Design the large gear of the first reduction in a 1/10-scale car. A steel pinion on the motor drives it: module 0.8, 13 teeth, 20 degree pressure angle, profile shift +0.3, 6.7 mm wide, on a centre distance of 26.8 mm. The ratio is to be 54:13.

The gear does not sit fast on its shaft. It rides on a 5 x 11 x 4 mm ball bearing and drives through six friction pegs of nominally 7 mm, evenly spaced on a radius of 10.6 mm, which are pressed into it and stand out on both sides. Steel plates 29 mm across rub on them, 8 mm apart.

This clutch slips at 0.7 N m, the most the gear ever sees. It turns at up to 9,400 rpm, unlubricated, under a cover with 23.9 mm of room round the axis. Noise matters in a classroom. Make 20 a year.

Dry running against steel, and quietly, points to acetal. At the slip torque the teeth carry 0.7/0.0216 = 32 N; over a 6 mm face that bends them with about 18 MPa, which acetal bears.

The gear has 54 teeth with a shift of -0.3, to match the pinion's +0.3 on the standard centre distance. It is 44.3 mm across and fits under the cover. A width of 6 mm leaves 1 mm to each plate, and the wider pinion covers it fully.

The peg holes go right through, with 3.6 mm of web between them. The bearing is pinched in a seat 0.07 mm under its size, against a 1 mm lip. Rim and seat are turned in one chucking so that the teeth run true; then the holes are drilled and the teeth hobbed. That needs no mould.

CAD program (FreeCAD, mm):

```python
"""Spur gear."""

import math
import FreeCAD as App
import Part
from FreeCAD import Vector

LEAD_IN = 0.4
SMALL_BEARING = (5, 11, 4)
SEAT_GRIP = 0.07
SPUR_MODULE, SPUR_TEETH = 0.8, 54
SHIFT, BACKLASH = 0.3, 0.08
SPUR_X = (-35, -29)
PEGS = 6
PEG_D = 7
PEG_R = 10.6
Z = Vector(0, 0, 1)


def toward(start, length, angle):
    return start + Vector(length * math.cos(math.radians(angle)), length * math.sin(math.radians(angle)), 0)


PEG_PLACES = [toward(Vector(0, 0, SPUR_X[0]), PEG_R, 360 * k / PEGS) for k in range(PEGS)]


def spin(profile):
    """Revolves a profile of (radius, z) about z."""
    points = [Vector(r, 0, z) for r, z in profile]
    return Part.Face(Part.makePolygon(points + points[:1])).revolve(Vector(0, 0, 0), Z, 360)


def half_tooth(r, module, teeth, shift, backlash):
    """Half the angle that a 20 degree involute tooth spans at radius r."""
    pressure, pitch_r = math.radians(20), module * teeth / 2
    there = math.acos(min(1, pitch_r * math.cos(pressure) / r))
    thick = module * (math.pi / 2 + 2 * shift * math.tan(pressure)) - backlash
    return math.degrees(thick / 2 / pitch_r + math.tan(pressure) - pressure - math.tan(there) + there)


def tip_radius(module, teeth, shift):
    return module * (teeth / 2 + 1 + shift)


def tooth_gaps(module, teeth, shift):
    """The gaps of a spur gear that has a tooth on +x."""
    tip = tip_radius(module, teeth, shift) + 0.05
    root = tip - 0.05 - 2.25 * module
    foot = max(module * teeth / 2 * math.cos(math.radians(20)), root + 0.3 * module)
    flank = [toward(Vector(0, 0, 0), r, 180 / teeth - half_tooth(r, module, teeth, shift, BACKLASH))
             for r in (foot, (foot + tip) / 2, tip)]
    other = [Vector(p.x, -p.y, 0) for p in flank]
    arcs = [Part.Arc(*flank), Part.Arc(flank[2], Vector(tip + 0.5, 0, 0), other[2]),
            Part.Arc(*other[::-1]), Part.Arc(other[0], Vector(root, 0, 0), flank[0])]
    gap = Part.Face(Part.Wire([arc.toShape() for arc in arcs]))
    return [gap.rotated(Vector(0, 0, 0), Z, 360 * (k + 0.5) / teeth) for k in range(teeth)]


SPUR_TIP = tip_radius(SPUR_MODULE, SPUR_TEETH, -SHIFT)
SPUR_SEAT_R, SPUR_SEAT = (SMALL_BEARING[1] - SEAT_GRIP) / 2, SPUR_X[0] + 1
SPUR = [(4.5, SPUR_X[0]), (SPUR_TIP, SPUR_X[0]), (SPUR_TIP, SPUR_X[1]), (SPUR_SEAT_R + LEAD_IN, SPUR_X[1]),
        (SPUR_SEAT_R, SPUR_X[1] - LEAD_IN), (SPUR_SEAT_R, SPUR_SEAT), (4.5, SPUR_SEAT)]
width = SPUR_X[1] - SPUR_X[0]

# Turned by half a tooth, so that the seam of the rim falls in a gap
gear = spin(SPUR).rotated(Vector(0, 0, 0), Z, 180 / SPUR_TEETH)

gaps = [gap.translated(Vector(0, 0, SPUR_X[0])).extrude(Z * width)
        for gap in tooth_gaps(SPUR_MODULE, SPUR_TEETH, -SHIFT)]
gear = gear.cut(gaps)

pegs = [Part.makeCylinder(PEG_D / 2, width, place) for place in PEG_PLACES]
gear = gear.cut(pegs)

result = gear
Part.show(result)
```
